- A hump on a robot's forearm where two cable conduits end and their cables go inside.
- Datum: its centre on the forearm plate, 106 mm from the elbow axis; x along the forearm, z away from the plate.
- Plate: 3 mm thick here, 82 mm wide (88 with the cover round its edge), with Ø18 cable windows at (0, ±21). Tapping screws, 2.9 x 9.5, come through it at (±19, ±9).
- Conduit fittings over the windows: M16 x 1.5, thread 8 mm long, flange Ø27; locknut 22 mm across flats and 5 mm thick.
- When the elbow folds fully, the upper arm lies at 70° to the forearm, about 44 mm to either side of its own centre line, and must pass.
- The wrist's Ø80 disc turns 94 mm further along x.
- The conduits tug and twist as the arm moves.
- Quantity: 300 a year.

The height comes from the fittings. Wall and locknut take 7.5 mm, and the thread ends 8 mm down. The cables run straight on into the windows, whose bushes stand 2 mm out of the plate. The hump is 16 mm high, which leaves 6 mm between thread and bush, more than the cables need. It is moulded in ABS with a 2.5 mm wall, thin enough for the 8 mm thread to pass through the nut.

The foot is 82 x 87 mm and the crown 46 x 78, so the ends slope down to the plate and draw easily from the mould. The crown is just wide enough for both Ø27 flanges. The foot's corners have a 16 mm radius and clear the folded upper arm by about 7 mm.

Four bosses, Ø5.8 at the foot, take the screws from inside the forearm, so none shows. They stand clear of the locknuts and grow into the roof. Each screw bites 6.5 mm. The two ports are 16.2 mm wide.

CAD program (CadQuery, mm):

```python
"""Forearm saddle."""

import math
import cadquery as cq

WALL = 2.5
BOSS_D, BOSS_PILOT = 5.8, 2.4
SADDLE_H = 16
SADDLE_FOOT = (82, 87)
SADDLE_CROWN = (46, 78)
SADDLE_CORNER_R = 16
SADDLE_EDGE_R = 5
SADDLE_PORT_Y, SADDLE_WALL = 21, WALL
SADDLE_BOSSES = [(x, y) for x in (-19, 19) for y in (-9, 9)]
PORT_D = 16.2


def bosses(points, height):
    """Screw bosses that stand on the plate and grow into the wall above them"""
    posts = cq.Workplane("XY").pushPoints(points).circle(BOSS_D / 2).extrude(height, taper=-0.6)
    pilots = cq.Workplane("XY").pushPoints(points).circle(BOSS_PILOT / 2).extrude(min(height - 1.5, 14), taper=0.55)
    return posts, pilots


SADDLE_PORTS = [(0, SADDLE_PORT_Y), (0, -SADDLE_PORT_Y)]


def saddle_body(wall=0):
    """A low hump that carries both conduit ports; its ends slope down to the plate."""
    run = [(foot - crown) / 2 / SADDLE_H for foot, crown in zip(SADDLE_FOOT, SADDLE_CROWN)]

    def section(z):
        size = [foot - 2 * (k * z + wall * math.hypot(1, k)) for foot, k in zip(SADDLE_FOOT, run)]
        return cq.Sketch().rect(*size).vertices().fillet(SADDLE_CORNER_R - 1.2 * wall)

    top = SADDLE_H - wall
    return (
        cq.Workplane("XY")
        .placeSketch(section(0), section(top).moved(cq.Location(cq.Vector(0, 0, top))))
        .loft(ruled=True)
        .faces(">Z")
        .edges()
        .fillet(SADDLE_EDGE_R - wall)
    )


ports = (
    cq.Workplane("XY", origin=(0, 0, SADDLE_H - SADDLE_WALL))
    .pushPoints(SADDLE_PORTS)
    .circle(PORT_D / 2)
    .extrude(SADDLE_WALL)
)
posts, pilots = bosses(SADDLE_BOSSES, SADDLE_H - SADDLE_WALL / 2)

saddle = saddle_body().cut(saddle_body(SADDLE_WALL)).cut(ports).union(posts).cut(pilots)

result = saddle
```
